- Job: hold a small radio dish at a lander's deck corner, and keep landing shock from it.
- Datum: the vertical plane where the dish's stalk begins, at the deck's top face.
- Stalk: 38.1 mm round, horizontal, pointing outward, its axis 69 mm above the deck. Its end has an M10 thread.
- Deck: two M6 threads, 50 and 75 mm behind the datum, under the stalk's line.
- Carried: 1.8 kg, centred 160 mm out from the datum; 0.06 kg m² about the mounting.
- Shock, estimated: the corner jumps up to 28 mm in about 12 ms, then rings at 29 and 45 Hz.
- The dish may sag 1 degree at rest.
- One needed, for outdoor use.

A stiff bracket would pass the jump on to the dish, or ring along with the deck. I make the mast a leaf spring, well below 29 Hz.

It is one L-shaped strip, 50 × 4.76 mm. About 80 mm of it flexes, which gives 71,700 × 449 / 80 = 0.40 kN m per radian. With 0.06 kg m² that is 13 Hz. The dish sags 0.4 degrees at rest.

In the jump, the dish turns about a point 0.06 / (1.8 × 0.160) = 0.208 m out, which stays almost still while the corner rises 28 mm. The strip turns 28 / 208 = 0.135 radian and takes 54 N m, or about 290 MPa. That rules out 5052 and 6061, which would stay bent. 7075-T6 yields at 476 MPa. The margin is modest, and a drop has to prove it.

Such hard sheet cracks in a tight bend, so the inside radius is 24 mm, five thicknesses, bent across the grain. Handbooks advise about six, so a trial bend comes first. The foot is 90 mm long and the top is rounded about an 11 mm hole.

CAD program (CadQuery, mm):

```python
"""Dish mast."""

import math
import cadquery as cq

SHEET = 4.76
CLEAR = {3: 3.2, 4: 4.5, 5: 5.5, 6: 6.6, 8: 9, 10: 11, 12: 12.5}
DECK_TOP = 918
DISH_Z = 987
MAST_W, MAST_FOOT, MAST_BOLTS, MAST_BEND = 50, 90, (50, 75), 24

back = MAST_BEND + SHEET
dish = DISH_Z - DECK_TOP
outer_mid = back - back * math.sqrt(0.5)
inner_mid = back - MAST_BEND * math.sqrt(0.5)

# Foot and bend, from the side
foot = (
    cq.Workplane("YZ")
    .moveTo(MAST_FOOT, 0)
    .lineTo(back, 0)
    .threePointArc((outer_mid, outer_mid), (0, back))
    .lineTo(SHEET, back)
    .threePointArc((inner_mid, inner_mid), (back, SHEET))
    .lineTo(MAST_FOOT, SHEET)
    .close()
    .extrude(MAST_W / 2, both=True)
)
bolts = (
    cq.Workplane("XY")
    .pushPoints([(0, y) for y in MAST_BOLTS])
    .circle(CLEAR[6] / 2)
    .extrude(SHEET)
)

# Upright with its round head
upright = (
    cq.Workplane("XZ")
    .moveTo(-MAST_W / 2, back)
    .lineTo(MAST_W / 2, back)
    .lineTo(MAST_W / 2, dish)
    .threePointArc((0, dish + MAST_W / 2), (-MAST_W / 2, dish))
    .close()
    .moveTo(0, dish)
    .circle(CLEAR[10] / 2)
    .extrude(-SHEET)
)

result = foot.cut(bolts).union(upright)
```
